- Covers the outer end of a powered knee joint, so that clothes and fingers stay out of the turning parts.
- Datum: joint axis, in the plane of the drive belt; z outward, y up.
- Inside it, a bridge and cable swing about the axis. They sweep 39 mm radius and reach z = 86 mm.
- It stands on a flat cover face at z = 37.5 mm. Two M3 × 16 screws there, at x = ±8, y = −67 mm, go through 2.5 mm of cover into threads that are 9 mm deep.
- No drive load, only brushes against chairs and door frames. It must come off for service with those two screws.
- It is seen by visitors, and gets painted.
- 10 a year, with no money for a mould.

Ten a year without a mould means printing, and PA12 powder gives a tough cup that takes paint and needs no supports inside.

The cup has a 48 mm radius at the rim and a 2.5 mm wall, so it clears the swinging bridge by about 6 mm. Its crown at z = 90 mm leaves 1.5 mm over the cable. A taper of 1 mm and a 7 mm edge radius let it slide off obstacles, and a shallow seam runs round near the crown.

Both screws are on one side, so the cup hangs from a single foot. I make the foot 36 mm wide and 6 mm thick. The cup's wall is thickened to 6 mm beside it, 24 mm high, so that it doesn't flex at the root. The thickening goes inward to a 42 mm radius, still 3 mm outside the bridge's circle. The screws then reach 7.5 mm into their threads.

CAD program (build123d, mm):

```python
"""Knee cap."""

import math
from build123d import *

CLEAR = {2: 2.4, 3: 3.4, 4: 4.5, 5: 5.5, 6: 6.6, 8: 8.5}
BASE_TOP = -60
BASE_T = 14
BASE_OUT = 35
MUSCLE_L = 202
ANCHOR_COLLAR = 2
ANCHOR_W = 3
GLAND_TOP = -97
GLAND_FLANGE = 2
TOP_FLANGE = GLAND_FLANGE + ANCHOR_W + ANCHOR_COLLAR
MUSCLE_TOP = GLAND_TOP - TOP_FLANGE
MUSCLE_LOW = MUSCLE_TOP - MUSCLE_L
PORT_BLOCK = 17
END_TOP = MUSCLE_LOW - PORT_BLOCK
END_T = 8
END_LOW = END_TOP - END_T
END_BOSS = 20
END_SEAT = 8
WALL = 2.5
COVER_OUT = 37.5
COVER_FACE = 22
MUSCLE_FACE = 28
CAP_R, CAP_EDGE, CAP_TAPER, CAP_SCREW, FOOT_W, FOOT_T, FOOT_LOW, FOOT_PAD = 48, 7, 1, 8, 36, 6, -74, 24
KNEE_CAP = (COVER_OUT, 90, 82)
SEAM_W, SEAM_DEPTH = 0.8, 0.5
COVER_SCREWS_Z = (BASE_TOP - BASE_T / 2, END_LOW + END_BOSS - END_SEAT / 2)
HIGH = (Align.CENTER, Align.CENTER, Align.MAX)
Z = Vector(0, 0, 1)


def polar(r, angle):
    return r * math.cos(math.radians(angle)), r * math.sin(math.radians(angle))


def mouths(points, out):
    """Hole mouths at the points, on a face that looks along out."""
    return Locations(*[Plane(Vector(*p), z_dir=out) for p in points])


def drilled(d, depth, point=False):
    Cylinder(d / 2, depth, align=HIGH, mode=Mode.SUBTRACT)
    if point:
        with Locations((0, 0, -depth)):
            Cone(0, d / 2, 0.3 * d, align=HIGH, mode=Mode.SUBTRACT)


def corners(sketch, keep):
    return [v for v in sketch.vertices() if keep(v.X, v.Y)]


CAP_TAPS = [(BASE_OUT, s * CAP_SCREW, BASE_T / 2) for s in (-1, 1)]


def cap(rim, crown, seam):
    """A cup over bridge and cable, along z, with a foot toward -y that is screwed down on the cover."""
    with BuildPart() as cup:
        for inset, mode in ((0, Mode.ADD), (WALL, Mode.SUBTRACT)):
            with BuildSketch(Plane.XZ) as section:
                Polygon((0, rim), (CAP_R - inset, rim), (CAP_R - CAP_TAPER - inset, crown - inset), (0, crown - inset), align=None)
                fillet(corners(section, lambda r, z: r > 1 and z > rim + 1), CAP_EDGE - inset)
            revolve(axis=Axis.Z, mode=mode)
        with BuildSketch(Plane.XY.offset(seam)):
            Circle(CAP_R)
            Circle(CAP_R - CAP_TAPER * (seam - rim) / (crown - rim) - SEAM_DEPTH, mode=Mode.SUBTRACT)
        extrude(amount=SEAM_W / 2, both=True, mode=Mode.SUBTRACT)
        with BuildSketch(Plane.XY.offset(COVER_OUT)) as foot:
            with Locations((0, FOOT_LOW)):
                Rectangle(FOOT_W, -FOOT_LOW, align=(Align.CENTER, Align.MIN))
            fillet(corners(foot, lambda x, y: y < -1), 6)
            Circle(CAP_R - WALL / 2, mode=Mode.SUBTRACT)
        extrude(amount=FOOT_T)
        with BuildSketch(Plane.XY.offset(COVER_OUT)):  # inside, the wall is as thick as the foot
            Circle(CAP_R - WALL / 2)
            Circle(CAP_R - FOOT_T, mode=Mode.SUBTRACT)
            Polygon((0, 0), polar(2 * CAP_R, -115), polar(2 * CAP_R, -65), align=None, mode=Mode.INTERSECT)
        extrude(amount=FOOT_PAD)
        if rim < COVER_OUT:
            with Locations((0, -COVER_FACE, COVER_OUT)):
                Box(2 * MUSCLE_FACE + 8, CAP_R, COVER_OUT, align=(Align.CENTER, Align.MAX, Align.MAX), mode=Mode.SUBTRACT)  # only for a cap whose rim lies lower than the cover's face; not cut in this one
        with mouths([(y, COVER_SCREWS_Z[0], COVER_OUT + FOOT_T) for _, y, _ in CAP_TAPS], Z):
            drilled(CLEAR[3], FOOT_T)
    return cup.part


result = cap(*KNEE_CAP)
```
